- Closes the front of a spindle nose and holds the outer rings of its front bearings against a shoulder deep in the nose.
- All places are from the nose's front face. The nose is 72 mm across, with a 47 mm bearing bore and four M4 threads on a 60 mm circle.
- The front ring's face lies 2.5 mm inside. Only the ring outside 41 mm diameter may be touched.
- A locknut 40 mm across turns from 2.5 mm inside to 7 mm ahead.
- A dust cover turns ahead of that: its hub, 36 mm across, runs from 7 to 13 mm ahead, where its 50 mm disc begins.
- Thrust toward the tool: 300 N from the cutter and 100 N from a spring.
- Dust and chips must not reach the bearings; 18,000 rpm.
- One a spindle, 3,000 a year.

The cap has to clamp the rings, not the nose. Its spigot, 46.9 mm outside and 41 mm inside, reaches the ring while the flange still stands 0.3 mm off the nose, so the four M4 screws load the rings. The 400 N of thrust is 100 N a screw.

All faces are round, so it is turned from C45 bar, drilled and blackened.

The front opening is 37 mm for 5 mm, which leaves 0.5 mm round the cover's hub. The front face stops 0.5 mm short of the disc. Dust must turn a corner through both gaps, and nothing rubs at 18,000 rpm. Behind the opening the bore widens to 41 mm, 0.5 mm clear of the locknut.

The outside is 72 mm, flush with the nose. The counterbores, 8 mm wide and 4.5 mm deep, sink the 4 mm screw heads and leave 2 mm of metal to the rim.

CAD program (OpenSCAD, mm):

```openscad
// Bearing cap. z runs rearward from its front face, which stands 12.5 mm ahead of the nose's front face.
// Names that end in _X are places along the spindle, from the housing's front face, 29.5 mm behind the nose's.

$fn = 144;

EDGE = 0.5;  // chamfer on turned edges
SLIP = 0.02;  // the spigot has five times this play in the nose
GAP = 0.5;  // labyrinth gap
M4_CLEAR = 4.5;
FRONT_SEAT = 47;
OUTER_LAND = 41;
FRONT_X = -27;
NOSE_X = -29.5;
NOSE_D = 72;
CAP_CIRCLE = 60;
CAP_CBORE_D = 8;
CAP_CBORE_L = 4.5;
CAP_X = -42;
COVER_HUB_D = 36;
CAP_LIP_L = 5;
CAP_DRAW = 0.3;  // the cap stays off the nose, so that its screws clamp the outer rings
CAP_L = NOSE_X - CAP_DRAW - CAP_X;
CAP_OUTSIDE = [
    [NOSE_D - 2 * EDGE, 0], [NOSE_D, EDGE], [NOSE_D, CAP_L - EDGE], [NOSE_D - 2 * EDGE, CAP_L],
    [FRONT_SEAT - 5 * SLIP, CAP_L], [FRONT_SEAT - 5 * SLIP, FRONT_X - CAP_X]];
CAP_INSIDE = [
    [COVER_HUB_D + 2 * GAP, 0], [COVER_HUB_D + 2 * GAP, CAP_LIP_L],
    [OUTER_LAND, CAP_LIP_L], [OUTER_LAND, FRONT_X - CAP_X]];

eps = 0.01;

// The face between two outlines of [diameter, z], each from front to rear, to be revolved about z.
module half_section(outside, inside) {
    reversed = [for (i = [len(inside) - 1 : -1 : 0]) inside[i]];
    polygon([for (p = concat(outside, reversed)) [p[0] / 2, p[1]]]);
}

module on_circle(d, count = 4, start = 45) {
    for (k = [0 : count - 1])
        rotate(start + k * 360 / count)
            translate([d / 2, 0, 0])
                children();
}

// Screw hole, counterbored from the front.
module screw_hole() {
    translate([0, 0, -eps])
        cylinder(d = CAP_CBORE_D, h = CAP_CBORE_L + eps);
    translate([0, 0, -eps])
        cylinder(d = M4_CLEAR, h = CAP_L + 2 * eps);
}

module cap() {
    difference() {
        rotate_extrude()
            half_section(CAP_OUTSIDE, CAP_INSIDE);
        on_circle(CAP_CIRCLE)
            screw_hole();
    }
}

cap();
```
